Cross tubes tie the two side frames of an outdoor awning together, and this plug joins each tube end to a forked lug on the frame; there are four in an awning, 16,000 a year. Taking the lug's outer face as zero and measuring inboard, the lug is 6.5 mm thick with a slot 24.8 mm wide, open at one end and closed at the other by an arc of 18.7 mm radius about the tube's axis, and an M4 thread 20 mm to each side of that axis; the tube, 40 mm outside and 37 mm inside, starts at 7.5 mm and has two opposite 4.2 mm holes at 19 mm, in line with the slot. The tube must go into the slot with its plugs already fixed, and the cloth then pulls it toward the slot's open end with up to 104 N at each end, in sun and rain.

The tube can only enter sideways, with something on both faces of the lug. So the plug has a flange outside the lug and a body that passes through the slot into the tube. Two flats, 24 mm apart, let the 36.6 mm body slide into the 24.8 mm slot.

It is moulded in UV-stabilised PA6; at 16,000 a year a mould pays. The body is hollow, with walls of about 2 mm and 0.7 degrees of draft, and reaches 32 mm in. Two blind rivets go through its round sides, where it lies close to the tube.

The flange is an oval, 56 × 40 mm and 4 mm thick, with two 4.5 mm screw holes and a 14 mm hole in the middle. The pull is toward the open end of the slot, so the screws take it: 52 N each on 4 × 4 mm of nylon, 3.3 MPa.

CAD program (CadQuery, mm):

```python
"""Tube plug. z runs inboard along the tube's axis, with the lug's outer face at z = 2."""

from math import acos, cos, degrees, radians, sin, sqrt
import cadquery as cq

DRAFT = 1
LUG_Z = 2
PLASTIC_DRAFT = 0.7
PLUG_PLAY = 0.2
TUBE_D, TUBE_T = 40, 1.5
PLUG_D = TUBE_D - 2 * TUBE_T - 2 * PLUG_PLAY
PLUG_WALL, PLUG_FLATS, PLUG_END = 2.2, 24, 34
PLUG_CORNER_R = 2
FLANGE_T, FLANGE_PITCH, FLANGE_END_R, FLANGE_HOLE = 4, 40, 8, 14
TUBE_RIVET = 21
RIVET_HOLE = 4.2
SCREW_HOLE = 4.5


def polar(origin, length, angle):
    return origin[0] + length * cos(radians(angle)), origin[1] + length * sin(radians(angle))


def flatted_circle(z, d, flats):
    """A circle with two flats across x, drawn at height z."""
    x, r = flats / 2, d / 2
    y = sqrt(r**2 - x**2)
    return (
        cq.Workplane("XY", origin=(0, 0, z))
        .moveTo(x, -y)
        .lineTo(x, y)
        .threePointArc((0, r), (-x, y))
        .lineTo(-x, -y)
        .threePointArc((0, -r), (x, -y))
        .close()
    )


def tube_plug_moulding():
    # the flange's straight sides touch the middle and end circles at this angle
    touch = degrees(acos((TUBE_D / 2 - FLANGE_END_R) / (FLANGE_PITCH / 2)))
    end_x, end_y = polar((FLANGE_PITCH / 2, 0), FLANGE_END_R, touch)
    mid_x, mid_y = polar((0, 0), TUBE_D / 2, touch)
    tip = FLANGE_PITCH / 2 + FLANGE_END_R
    flange = (
        cq.Workplane("XY", origin=(0, 0, LUG_Z))
        .moveTo(end_x, -end_y)
        .threePointArc((tip, 0), (end_x, end_y))
        .lineTo(mid_x, mid_y)
        .threePointArc((0, TUBE_D / 2), (-mid_x, mid_y))
        .lineTo(-end_x, end_y)
        .threePointArc((-tip, 0), (-end_x, -end_y))
        .lineTo(-mid_x, -mid_y)
        .threePointArc((0, -TUBE_D / 2), (mid_x, -mid_y))
        .close()
        .extrude(-FLANGE_T, taper=DRAFT)
    )

    # its flats pass into the lug's fork
    body = flatted_circle(LUG_Z, PLUG_D, PLUG_FLATS).extrude(PLUG_END - LUG_Z, taper=PLASTIC_DRAFT)

    # drawn small by the corner radius, then grown to round the corners
    inset = 2 * (PLUG_WALL - 0.1 + PLUG_CORNER_R)
    hollow = (
        flatted_circle(PLUG_END, PLUG_D - inset, PLUG_FLATS - inset)
        .offset2D(PLUG_CORNER_R, "arc")
        .extrude(LUG_Z - PLUG_END, taper=PLASTIC_DRAFT)
    )

    plug = flange.union(body).cut(hollow)
    for x, d in ((0, FLANGE_HOLE), (-FLANGE_PITCH / 2, SCREW_HOLE), (FLANGE_PITCH / 2, SCREW_HOLE)):
        plug = plug.cut(
            cq.Workplane(obj=cq.Solid.makeCone(d / 2 + 0.1, d / 2, FLANGE_T, pnt=cq.Vector(x, 0, LUG_Z - FLANGE_T)))
        )
    return plug


rivet_hole = cq.Workplane("XZ").center(0, TUBE_RIVET).circle(RIVET_HOLE / 2).extrude(TUBE_D, both=True)

result = tube_plug_moulding().cut(rivet_hole)
```
